The two rear castors of a floor-cleaning robot need a carrier under the base plate. Datum: the floor on the centre line; x sideways, y rearward, z up.

- Base plate: underside at z 175.
- Castors: top plates bear at z 70, centred at x ±78, y 218, each with four M5 screws from below on a 48 mm square. Up to 320 N each.
- Two props, 44 wide and 3 thick, come down from the base plate at x ±85, y 252.
- A pivot 26 mm across at x 0, y 218 sinks to z 62, with a 44 mm wide arm that runs rearward from it and swings ±10°.
- Keys 20 mm across must pass along y at x 0 and x 30, z 154. Before the castors are on, 12 mm keys pass upward at x ±95, y 218.
- Room: y 177 to 261.

Wet floors. 1,000 a year.

One bend in 3 mm S235 does the job: an upright at y 180 hangs from the base plate, and a foot runs back from it at z 70. Laser cutting and bending need no die of their own. The upright is welded to the base plate and the props to the foot, so the foot is held along both edges.

Over the 69 mm between them, 320 N gives 320 × 69 / 4 = 5.5 N m. Each half of the foot is 68 mm wide, less a 14 mm key hole, which leaves 81 mm³ and 68 MPa.

A gap 88 mm wide, open to the rear from y 198, lets the pivot and its swinging arm sink through. A window of 64 × 34 mm in the upright passes both keys. Eight 6.4 mm holes take M5 clinch nuts, as 3 mm of sheet gives an M5 screw under four threads. The piece is powder coated after welding, against the wet.

CAD program (OpenSCAD, mm):

```openscad
// Castor bridge.

$fn = 96;
eps = 0.01;

SIDES = [1, -1];  // left, right
CLINCH = 6.4;  // holes for self-clinching nuts
SHEET = 3;
APRON_Z = 70;
BASE_Z = 175;
SHELF_Z = 320;
BRIDGE_Y = [180, 258];
BRIDGE_W = 224;
BRIDGE_GAP = 88;
CASTOR_HOLES = 48;
SQUEEGEE_Y = 218;
STROKE = 40;
CASTORS = [for (s = SIDES) [s * 78, SQUEEGEE_Y]];
LIFT_X = 30;  // of the squeegee's actuator
POST_X = 95;
ACTUATOR_L = STROKE + 105;
CLEVIS_PIN = 18;
PIN_Z = SHELF_Z - SHEET - CLEVIS_PIN - ACTUATOR_L;  // of an actuator's lower eye

POSTS = [for (s = SIDES) [s * POST_X, SQUEEGEE_Y]];
CASTOR_BOLTS = [for (at = CASTORS, a = SIDES, b = SIDES) at + [a, b] * CASTOR_HOLES / 2];

function arc(c, r, from, to, n = 24) =
    [for (i = [0 : n]) let (a = from + (to - from) * i / n) c + r * [cos(a), sin(a)]];

// The section of the bent sheet, in y and z, with an inner radius of one thickness.
module strip() {
    bend = [BRIDGE_Y[0], APRON_Z] + 2 * SHEET * [1, 1];
    polygon(concat(
        [[BRIDGE_Y[0], BASE_Z]],
        arc(bend, 2 * SHEET, 180, 270),
        [[BRIDGE_Y[1], APRON_Z], [BRIDGE_Y[1], APRON_Z + SHEET]],
        arc(bend, SHEET, 270, 180),
        [[BRIDGE_Y[0] + SHEET, BASE_Z]]
    ));
}

// Holes through the apron.
module bore(d, places, length = 20) {
    for (at = places)
        translate([at[0], at[1], APRON_Z])
            cylinder(d = d, h = length, center = true);
}

module rounded_rectangle(size, r) {
    offset(r = r)
        square(size - 2 * r * [1, 1], center = true);
}

difference() {
    rotate([90, 0, 90])
        linear_extrude(BRIDGE_W, center = true)
            strip();

    translate([0, BRIDGE_Y[1], APRON_Z - eps])
        linear_extrude(SHEET + 2 * eps)
            rounded_rectangle([BRIDGE_GAP, 2 * (BRIDGE_Y[1] - BRIDGE_Y[0] - 18)], 8);

    // a key reaches the pins of both lifts through it
    translate([0, BRIDGE_Y[0] + SHEET + eps, PIN_Z - 6])
        rotate([90, 0, 0])
            linear_extrude(SHEET + 2 * eps)
                hull()
                    for (x = [0, LIFT_X])
                        translate([x, 0])
                            circle(d = 34);

    bore(CLINCH, CASTOR_BOLTS);
    bore(14, POSTS);
}
```
